Left half of the hard body inside a walking plush dog. Datum: x outward from the joint with the right half, y rearward from the front leg's axis, z up from the floor.

- Crank hub: 8 mm, 100 rpm, y 0, z 82.
- Legs at x 41 to 45: front with a 6.3 mm slot at y 0, z 65; rear with a 9.85 mm bore at y 90, z 65.
- Tail spindle: 12.6 mm journals in the joint plane, 10 and 33 mm below y 115, z 112, leaning back 45°.
- Tail bar: 8 mm high, x 11.4 to 13.9, passes y 72 at z 83.
- Side link: x 31.7 to 33.2, on the rear leg's 5 mm pin at y 90, z 82.
- Gearbox ear: x −1 to 2, y 51, z 60.
- Battery box: y 5 to 96, 25.6 mm half-width, tongues at z 43.3 to 44.9.
- Speaker: 27 mm, y −33.4, z 66.
- Leash: 3.3 mm, exits at y −22, z 109; its ferrule, a 5.5 mm hexagon 3 mm long, lies in the joint plane at y −18.5, z 91.5.
- Crank guard: screws at y 19 and 71, z 58; 2.2 mm dowel holes at y 24 and 66, z 58.
- Coat's neck: 52 mm inside, round y −22, at z 114.
- Supports a stuffed head, z 114 to 204.
- Loads: 110 N on the back; 30 N sideways on a foot, z 8.
- Moulds without slides; 300,000 a year.

With no slides allowed, everything must draw along x or lie in the joint. The tail's bearings, the speaker's seat and the battery box's notches are therefore half-shapes open at x = 0, while the crank's bearing, the leg posts and the leash's hole point along x.

I mould it in ABS, which is tough and takes tapping screws. Torso, neck and skull are one piece, with 1.8 mm walls, 2.4 mm at the narrow neck, and 1.5° of draft outside.

The crank runs in an 8.25 mm bore, 6.8 mm long. The front post is 6 mm across to suit the leg's slot, and three gussets brace it. The rear post is 9.6 mm: 30 N × 57 mm bends it to 1,710 / 87 = 20 MPa. Inside, an upright rib backs the front post, and two crossing ribs back the rear one.

Seven screw bosses close the body, one of them through the gearbox ear. They are cored from outside to keep the plastic thin, and the screw heads sit in the cores.

CAD program (CadQuery, mm):

```python
"""Left shell, drawn from its side: x here is the brief's y (rearward), y its z (up) and z its x (outward from the joint). The origin is the same."""

from math import copysign, cos, radians, sin, sqrt, tan
import cadquery as cq

WHEELBASE, PIVOT_Z = 90, 65
CRANK_Z = 82
TAIL_Y = WHEELBASE + 25
TAIL_Z = 112
TAIL_LEAN = 45
PLAY = 0.25
FLOAT = 0.3
DRAFT, RIB_DRAFT = 1.5, 0.6
TRAIN_SLOPE = -15
CASE_RIM = 2
CASE_EAR = (55, -8)
BAR = (11.4, 13.9)
BAR_GUIDE = (72, 83)
POST_D, PILOT, SHELL_PILOT, REAR_PILOT = 5.2, 1.8, 2.05, 2.35  # a spigot; pilot holes for tapping screws 2.3, 2.6 and 3
CRANK_HUB_D = 8
FRONT_POST_D = 6
REAR_POST_D = 9.6
CRANK_BEARING = (23.6, 30.4)
CRANK_FLANGE = 35.6
LINK_IN = 31.7
LINK_T = 1.52
LINK = (LINK_IN, LINK_IN + LINK_T)
GUARD_PILOT_L = 5.6
GUARD_SCREWS, GUARD_DOWELS = (tuple((y, 58) for y in (reach, WHEELBASE - reach)) for reach in (19, 24))
LEG = (41, 45)
POST_END = LEG[1] + FLOAT
TORSO = ((-37, 41, 17), (127, 41, 22), (127, 97, 9), (-37, 97, 9))  # corners and their radii
TORSO_FRONT, TORSO_BOTTOM, TORSO_TOP = TORSO[0][0], TORSO[0][1], TORSO[2][1]
TORSO_HALF, TORSO_WALL, TORSO_EDGE, SPIGOT = 30, 1.8, 7, 1.5
SPEAKER_D, SPEAKER_RIM, SPEAKER_Y, SPEAKER_Z = 27, 2.2, -33.4, 66
NECK, NECK_HALF, NECK_EDGE, NECK_WALL = (-33, -8), 22, 6, 2.4
SKULL = ((-56, 118, 34), (17, 118, 34), (17, 194, 34), (-56, 194, 34))
SKULL_HALF, SKULL_EDGE, SKULL_SCREWS = 48, 30, ((-31, 178), (-20, 138))
TAIL_JOURNAL_D = 12.6
TAIL_SLEEVE = (-33, -10)
BOX_Y = (5, 96)
BOX_HALF = 25.6
BOX_WALL = 1.6
TONGUE_Z = 43.3
TONGUE = (24, 5)
BAY_TOP = 50
LEASH_D, FERRULE_FLATS, FERRULE_L, ANCHOR_AT = 3.3, 5.5, 3, (-18.5, 91.5)
LEASH_Z = 109
NECK_Z = 114
NECK_Y = -22
NECK_R = 26


def outline(corners, inset=0):
    """A rectangle of corners (x, y, radius), drawn in all round."""
    xm, ym = (sum(c[i] for c in corners) / 4 for i in (0, 1))
    corners = [(x + copysign(inset, xm - x), y + copysign(inset, ym - y), radius and radius - inset) for x, y, radius in corners]
    points = [c[:2] for c in corners]
    sketch = cq.Sketch().polygon([*points, points[0]])
    for x, y, radius in corners:
        if radius:
            sketch = sketch.reset().vertices(cq.selectors.NearestToPointSelector((x, y, 0))).fillet(radius)
    return sketch.reset()


def oblong(x0, x1, y0, y1, radius=0):
    return outline(((x0, y0, radius), (x1, y0, radius), (x1, y1, radius), (x0, y1, radius)))


def prism(sketch, z0, z1, draft):
    """The sketch at z0, drawn to z1 and narrowing that way."""
    return cq.Workplane("XY", origin=(0, 0, z0)).placeSketch(sketch).extrude(z1 - z0, taper=draft)


def peg(at, d, root, tip, draft=RIB_DRAFT, lead=0):
    """A round boss or core pin along z, d across at its tip; lead is the chamfer there."""
    way, wide = copysign(lead, tip - root), d / 2 + abs(tip - root) * tan(radians(draft))
    return turned([(0, root), (wide, root), *([(d / 2, tip - way)] if lead else []), (d / 2 - lead, tip), (0, tip)]).translate((*at, 0))


def bore(at, d, mouth, end, lead=0.3, draft=0):
    """A hole along z, d across at its end, with a lead-in at its mouth."""
    wide = d / 2 + abs(end - mouth) * tan(radians(draft))
    return turned([(0, mouth), (wide + lead, mouth), (wide, mouth + copysign(lead, end - mouth)), (d / 2, end), (0, end)]).translate((*at, 0))


def pilot(at, d, mouth, end):
    """The hole for a tapping screw, d across at half its depth."""
    return bore(at, d - abs(end - mouth) * tan(radians(RIB_DRAFT)), mouth, end, 0.25, RIB_DRAFT)


def turned(profile, plane="XZ"):
    """A profile (radius, height), revolved about the plane's upright axis."""
    return cq.Workplane(plane).polyline(profile).close().revolve(360, (0, 0, 0), (0, 1, 0))


def block(x0, x1, y0, y1, z0, z1):
    return cq.Workplane("XY").box(x1 - x0, y1 - y0, z1 - z0, centered=False).translate((x0, y0, z0))


ALL = (-300, 300)


def from_gearbox(along, across):
    """A place along and across the train, in the side view."""
    slope = radians(TRAIN_SLOPE)
    return along * cos(slope) - across * sin(slope), along * sin(slope) + across * cos(slope) + CRANK_Z


def along_y(profile):
    """A profile (radius, y), revolved about y."""
    return turned(profile, cq.Plane(origin=(0, 0, 0), xDir=(0.6, 0, 0.8), normal=(-0.8, 0, 0.6)))


def on_spindle(feature):
    """A feature drawn along the tail's spindle, put in its place."""
    return feature.rotate((0, 0, 0), (0, 0, 1), -TAIL_LEAN).translate((TAIL_Y, TAIL_Z, 0))


TORSO_SCREWS = (((-18, 51), 0), ((-26, 82), 0), ((106, 54), 0), ((114, 85), 0), (from_gearbox(*CASE_EAR), CASE_RIM))
SHELL_SCREWS = (*((*screw, TORSO_HALF) for screw in TORSO_SCREWS), *((at, 0, SKULL_HALF) for at in SKULL_SCREWS))  # with the wall that each boss stands on
SCREW_SEAT = SPIGOT + 1.8


def shell_body(depth):
    """The outside (0), the middle of the wall (0.5) or the inside (1)."""
    inset, thick = depth * TORSO_WALL, depth * NECK_WALL
    body = prism(oblong(NECK[0] + thick, NECK[1] - thick, TORSO_TOP - 11, SKULL[0][1] + 12), 0, NECK_HALF - thick, DRAFT)
    body = body.faces(">Z").edges("|Y").fillet(NECK_EDGE - thick)
    for corners, half, edge in ((TORSO, TORSO_HALF, TORSO_EDGE), (SKULL, SKULL_HALF, SKULL_EDGE)):
        body = body.union(prism(outline(corners, inset), 0, half - inset, DRAFT).faces(">Z").edges().fillet(edge - inset))
    return body


def torso_notches():
    """What opens to the seam: battery box, its tongues, grille and the speaker's rim."""
    return [prism(oblong(BOX_Y[0] - 0.4, BOX_Y[1] + 0.4, TORSO_BOTTOM - 2, TORSO_BOTTOM + 8), 0, BOX_HALF + 0.2, RIB_DRAFT),
            prism(oblong(BOX_Y[0] - TONGUE[1] - 0.3, BOX_Y[1] + TONGUE[1] + 0.3, TONGUE_Z - 0.15, TONGUE_Z + BOX_WALL + 0.2), 0, TONGUE[0] / 2 + 0.2, RIB_DRAFT),
            prism(oblong(SPEAKER_Y - 0.15, SPEAKER_Y + SPEAKER_RIM + 0.2, SPEAKER_Z - 12, SPEAKER_Z + 12), 0, sqrt((SPEAKER_D / 2) ** 2 - 8.2 ** 2) + 0.1, RIB_DRAFT),
            *(prism(oblong(TORSO_FRONT - 1, TORSO_FRONT + 3, SPEAKER_Z + k - 1.1, SPEAKER_Z + k + 1.1), 0, 9, 1) for k in (-4.5, 0, 4.5))]


def torso_bores():
    """What lies in the seam: the tail lever's bearing, and the pocket and the notches for the leash's ferrule."""
    (inner, outer), r, leash = TAIL_SLEEVE, (TAIL_JOURNAL_D + PLAY) / 2, LEASH_D / 2 + 0.05
    return [on_spindle(along_y([(0, inner - 1), (r, inner - 1), (r, outer + 1), (0, outer + 1)])),
            along_y([(0, -4.5), (leash, -4.5), (leash, 4.5), (0, 4.5)]).translate((*ANCHOR_AT, 0)), anchor(0, 0, TORSO_HALF - 3)]


def anchor(wall, z0, z1):
    """The ferrule's pocket holds it by its ends and its flats against pull, push and twist; with a wall, the post round it."""
    (y, z), wide, high = ANCHOR_AT, FERRULE_FLATS / 2 + 0.1 + wall, FERRULE_L / 2 + 0.1 + wall
    return prism(oblong(y - wide, y + wide, z - high, z + high, wall / 2), z0, z1, RIB_DRAFT)


def tail_sleeve():
    """The spindle's outer bearing stands out of the back; its inner one is a rib."""
    (inner, outer), r = TAIL_SLEEVE, TAIL_JOURNAL_D / 2 + TORSO_WALL + 0.1
    return on_spindle(along_y([(0, inner), (r, inner), (r, outer - 0.05), (0, outer + 0.15)])).intersect(block(*ALL, *ALL, 0, r + 1))


def tail_rib():
    return on_spindle(prism(oblong(-16, 9, TAIL_SLEEVE[0] - 0.25, TAIL_SLEEVE[0] + 2.1), TORSO_HALF - 1, 0, RIB_DRAFT))


def neck_flange():
    """It fills the cloth's neck under the collar, and shuts the head's filling off from the works."""
    r, z = NECK_R - 0.9, NECK_Z - 1.2
    return along_y([(0, z - 1.3), (r, z - 0.9), (r, z + 0.9), (0, z + 1.3)]).translate((NECK_Y, 0, 0)).intersect(block(*ALL, *ALL, 0, r + 1))


def bar_guide():
    """The tail bar runs between the ends of two hollow posts: the post and its well."""
    end = BAR[1] + 0.15
    return peg(BAR_GUIDE, 7.6, TORSO_HALF - 1, end, lead=0.4), peg(BAR_GUIDE, 4.4, TORSO_HALF + 1, end + 1.8)


def crank_bore():
    return bore((0, CRANK_Z), CRANK_HUB_D + PLAY, *CRANK_BEARING[::-1], draft=RIB_DRAFT)


def leash_hole():
    return bore((NECK_Y, LEASH_Z), LEASH_D + 0.1, NECK_HALF, NECK_HALF - NECK_WALL, 0.8)


def screw_well(at, end, half):
    """Each boss is cored out from the outside; the screw's head sits in there."""
    return peg(at, 5.3, half + 1, end + SCREW_SEAT)


def front_post():
    """Three gussets brace it, and their ends are the shoulder that the leg slides on."""
    shoulder = LEG[0] - FLOAT
    return (
        prism(oblong(-8, 8, -1.2, 1.2), TORSO_HALF, shoulder, RIB_DRAFT)
        .union(prism(oblong(-1.2, 1.2, -8, 0), TORSO_HALF, shoulder, RIB_DRAFT))
        .intersect(turned([(0, TORSO_HALF), (8.4, TORSO_HALF), (5.6, shoulder), (0, shoulder)]))
        .union(peg((0, 0), FRONT_POST_D, TORSO_HALF, POST_END, lead=0.3))
        .translate((0, PIVOT_Z, 0))
    )


floor, wall, crank, rear = TORSO_HALF - TORSO_WALL, shell_body(0.5), (0, CRANK_Z), (WHEELBASE, PIVOT_Z)
crest, pad = CRANK_BEARING
guide_post, guide_well = bar_guide()


def rib(y0, y1, z0, z1, crest=0, root=floor + 0.5):
    return prism(oblong(y0, y1, z0, z1), root, crest, RIB_DRAFT)


part = shell_body(0).union(neck_flange()).union(tail_sleeve()).cut(shell_body(1))

inner_features = [
    tail_rib(),
    anchor(1.6, floor + 0.5, 0),
    *(rib(TORSO_FRONT, SPEAKER_Y + 5, SPEAKER_Z + k - 1, SPEAKER_Z + k + 1) for k in (-9, 9)),
    *(rib(y - 1, y + 1, TORSO_BOTTOM, TONGUE_Z + 5) for y in (BOX_Y[0] - 3, BOX_Y[1] + 3)),
    # Ribs carry the neck's walls on into the torso and the skull, and back the legs' posts
    rib(NECK[1] - 2.5, NECK[1] - 0.3, TORSO_TOP - 5, TORSO_TOP - 0.5),
    *(rib(y - 1.1, y + 1.1, SKULL[0][1], SKULL[0][1] + 22, root=SKULL_HALF) for y in (NECK[0] + 0.8, NECK[1] - 0.8)),
    rib(-1, 1, TORSO_BOTTOM, TORSO_TOP, crest + 0.2),
    rib(WHEELBASE - 1, WHEELBASE + 1, BAY_TOP + 3, TORSO_TOP, crest + 0.2),
    rib(WHEELBASE - 12, TAIL_Y - 9, PIVOT_Z - 1, PIVOT_Z + 1, crest + 0.4),
]
part = part.union(guide_post)
for feature in inner_features:
    part = part.union(feature.intersect(wall))
for tool in (*torso_notches(), *torso_bores(), guide_well):
    part = part.cut(tool)

outer_features = [
    # A ring that ties the ribs behind the rear post, the crank's bearing, and two rails for the side link, between which the rear leg's pin runs
    peg(rear, 11.4, floor, crest),
    peg(crank, CRANK_HUB_D + 4, floor, crest),
    peg(crank, 15, TORSO_HALF, pad, 30),
    *(prism(oblong(WHEELBASE - 8, WHEELBASE + 8, CRANK_Z + k - 0.8, CRANK_Z + k + 0.8, 0.7), TORSO_HALF, LINK[0] - 0.2, 5) for k in (-3.9, 3.5)),
    # Two fences hold the link's eye at the height of the rear leg's pin while the leg is put on
    *(prism(oblong(WHEELBASE - 6, WHEELBASE + 6, CRANK_Z + k - 0.7, CRANK_Z + k + 0.7, 0.6), TORSO_HALF - 0.5, LINK[1] + 1, 1) for k in (-6.4, 6)),
    *(peg(at, 4.8, floor, TORSO_HALF - GUARD_PILOT_L) for at in GUARD_SCREWS),
    *(peg(at, 2, TORSO_HALF, TORSO_HALF + 2, lead=0.4) for at in GUARD_DOWELS),
]
for feature in outer_features:
    part = part.union(feature)
for at in GUARD_SCREWS:
    part = part.cut(pilot(at, PILOT, TORSO_HALF, TORSO_HALF - GUARD_PILOT_L))

part = (
    part.union(front_post())
    .union(peg(rear, REAR_POST_D + 3.4, TORSO_HALF, CRANK_FLANGE))
    .union(peg(rear, REAR_POST_D, CRANK_FLANGE, POST_END, lead=0.3))
    .cut(crank_bore())
    .cut(pilot((0, PIVOT_Z), SHELL_PILOT, POST_END, TORSO_HALF))
    .cut(pilot(rear, REAR_PILOT, POST_END, POST_END - 9))
    .cut(peg(rear, 7.5, crest, CRANK_FLANGE - 2))
)

# The right half's bosses end in spigots, which enter those of the left
for at, end, half in SHELL_SCREWS:
    part = (
        part.union(peg(at, 8, half, end).intersect(wall))
        .cut(screw_well(at, end, half))
        .cut(bore(at, POST_D + 0.3, end, end + SPIGOT + 0.2))
        .cut(peg(at, 2.9, end, end + 4, 0))
    )

result = part.cut(leash_hole())
```
